End wall of a rover's cargo room, two a rover, 50 a year. It closes the room against rain and carries the door gear. Datum: deck top, middle plane.

- Deck: flat to Y ±210, then rising at 40° to sills with inner faces at Y ±258, tops at Z 61.
- Doors: roof underside at Z 322 to Y ±122, then rising 9°; side faces at Y ±267. Leave 6 mm for a seal.
- Roof channel: 111 mm wide inside, underside at Z 322; gutters reach Y ±86 and down to Z 284.
- Hinge blocks: M5 at Y ±96.5, Z 268 and 294; up to 51 N m on one block.
- End cover: M4 at Y ±199, Z 57, 227 and 292.
- Gas spring: M8 stud at Y −213, Z 107; 90 N.
- Latch: 16 mm nose at Y −236, Z 97, M5 screws 17 above and below, adjustable by 1.5 mm.
- Lead: 20 mm grommet at Y 0, Z 237.
- Drip tray: welded across the outer face, underside at Z 257, to Y ±190; it keeps the gutters' water off the grommet.

Everything that this wall carries lies in one plane, so it stays flat: 3 mm 5052, laser-cut with all its holes and welded to deck and roof channel.

The outline follows the closed door at 6 mm, which gives the seal an even gap along side and roof. The 14 mm radius at each upper corner leaves a wider gap there, which needs a corner plug. In the middle a tongue 111 mm wide rises into the roof channel and supports it. Beside the tongue, notches run out to Y ±88.5 and down to Z 280, so the gutters pass through with 4 mm below them.

The hinge blocks load it most. 51 N m over two screws 26 mm apart is 2 kN each, or 131 MPa of bearing pressure on 5 × 3 mm, which the sheet takes.

The latch gets a 19 mm hole and 8 mm screw holes, which allow its 1.5 mm of adjustment each way. Latch and gas spring sit on one side only, so the same plate turned half round serves the other end.

The part in OpenSCAD (millimetres):

```openscad
/* Bulkhead. The rear wall of the cargo room; turned half round, the front one. Its tongue carries the roof channel, here called the spine.
X is measured from the rover's middle toward the rear, and Z from the ground: the deck's top, the brief's datum, lies at Z 383. */

$fn = 96;

// ISO 273 medium
CLEAR_4 = 4.5;
CLEAR_5 = 5.5;
SKIN = 2;
PLATE = 3;
HULL_TOP = 360;
RAIL = 20;
DECK_Z = HULL_TOP + RAIL;
DECK_Y = 211;
FLARE = 40;
SILL_TOP = 444;
BOX_Y = 275;
SIDE_T = 8;
SIDE_IN = BOX_Y - SIDE_T;
ROOF_Z = 707;
SPINE_Y = 57.5;
KINK_Y = 122;
PANE_RISE = 9;
BULKHEAD_X = 240;
SEAL_GAP = 6;
SILL_Y = SIDE_IN - SEAL_GAP;
GROMMET_D = 20;
DRIP_Z = 640;
SPINE_DEEP = 40;
GUTTER_CLEAR = 17;
SEAM = 4;
ROLL_R = 10;
HINGE_Y = SPINE_Y + SEAM + ROLL_R;
HINGE_Z = ROOF_Z - ROLL_R;
HINGE_SCREWS = [[25, -46], [25, -20]];  // outboard of the hinge and below it
STRUT_FOOT = [213, 490];
STUD_HOLE = 8.4;
BOLT_AT = [236, 480];
BOLT_NOSE = 16;
BOLT_SCREWS = 34;
LOCK_SETTING = 1.5;
CHEEK_Y = 204;
CHEEK_T = 10;
CHEEK_SCREWS = [440, 610, 675];

// An outline from its right half.
function both(points) = [
    each points,
    for (i = [len(points) - 1 : -1 : 0]) [-points[i][0], points[i][1], points[i][2]]
];

function unit(v) = v / norm(v);

// The arc of radius r that rounds corner p between its neighbours a and b.
function rounded(a, p, b, r) =
    let (
        u = unit(a - p),
        v = unit(b - p),
        half_angle = acos(u * v) / 2,
        centre = p + unit(u + v) * r / sin(half_angle),
        start = p + u * r / tan(half_angle) - centre,
        from = atan2(start[1], start[0]),
        sweep = (cross(u, v) > 0 ? -1 : 1) * (180 - 2 * half_angle),
        steps = ceil($fn * abs(sweep) / 360)
    )
    [for (i = [0 : steps]) centre + r * [cos(from + sweep * i / steps), sin(from + sweep * i / steps)]];

// One polygon; the third number rounds that corner, 0 leaves it sharp.
module outline(points) {
    n = len(points);
    flat = [for (p = points) [p[0], p[1]]];
    polygon([
        for (i = [0 : n - 1])
            each points[i][2] > 0
                ? rounded(flat[(i + n - 1) % n], flat[i], flat[(i + 1) % n], points[i][2])
                : [flat[i]]
    ]);
}

// Round holes.
module holes(places, d) {
    for (place = places) translate(place) circle(d = d);
}

// From a sharp corner to where its radius begins.
function setback(angle, radius) = radius * tan(abs(angle) / 2);

DECK_TOP = DECK_Z + PLATE;

// The top of a roof leaf.
function pane_z(y) = ROOF_Z + max(y - KINK_Y, 0) * tan(PANE_RISE);

// (y, z) of the edge that the door's seal sits on, from the sill to the hinge.
drop = SKIN + SEAL_GAP;
bulkhead_edge = [
    [SILL_Y, SILL_TOP, 0],
    [SILL_Y, pane_z(SILL_Y) - drop, 14],
    [KINK_Y, ROOF_Z - drop, 0],
    [HINGE_Y + GUTTER_CLEAR + 7, ROOF_Z - drop, 0]
];

SPINE_WAY = [0, DRIP_Z - 20];

inner = SILL_Y - PLATE;
foot = DECK_Y - setback(FLARE, PLATE);
gutter = ROOF_Z - SPINE_DEEP - 4;
half = [
    [foot, DECK_TOP, PLATE + 1],
    [inner, DECK_TOP + (inner - foot) * tan(FLARE), PLATE + 1],
    [inner, SILL_TOP, 0],
    each bulkhead_edge,
    [HINGE_Y + GUTTER_CLEAR, HINGE_Z - 6, 0],
    [HINGE_Y + GUTTER_CLEAR, gutter, 4],
    [SPINE_Y - SKIN, gutter, 0],
    [SPINE_Y - SKIN, ROOF_Z - SKIN, SKIN + 1]
];

module wall() {
    translate([BULKHEAD_X, 0, 0])
        rotate([90, 0, 90])
            linear_extrude(PLATE)
                difference() {
                    outline(both(half));
                    holes([for (way = [1, -1], s = HINGE_SCREWS) [way * (HINGE_Y + s[0]), HINGE_Z + s[1]]], CLEAR_5);
                    holes([for (way = [1, -1], z = CHEEK_SCREWS) [way * (CHEEK_Y - CHEEK_T / 2), z]], CLEAR_4);
                    holes([[-STRUT_FOOT[0], STRUT_FOOT[1]]], STUD_HOLE);
                    holes([[-BOLT_AT[0], BOLT_AT[1]]], BOLT_NOSE + 2 * LOCK_SETTING);
                    holes([for (z = [-1, 1]) [-BOLT_AT[0], BOLT_AT[1] + z * BOLT_SCREWS / 2]], 5 + 2 * LOCK_SETTING);
                    holes([SPINE_WAY], GROMMET_D);
                }
}

wall();
```
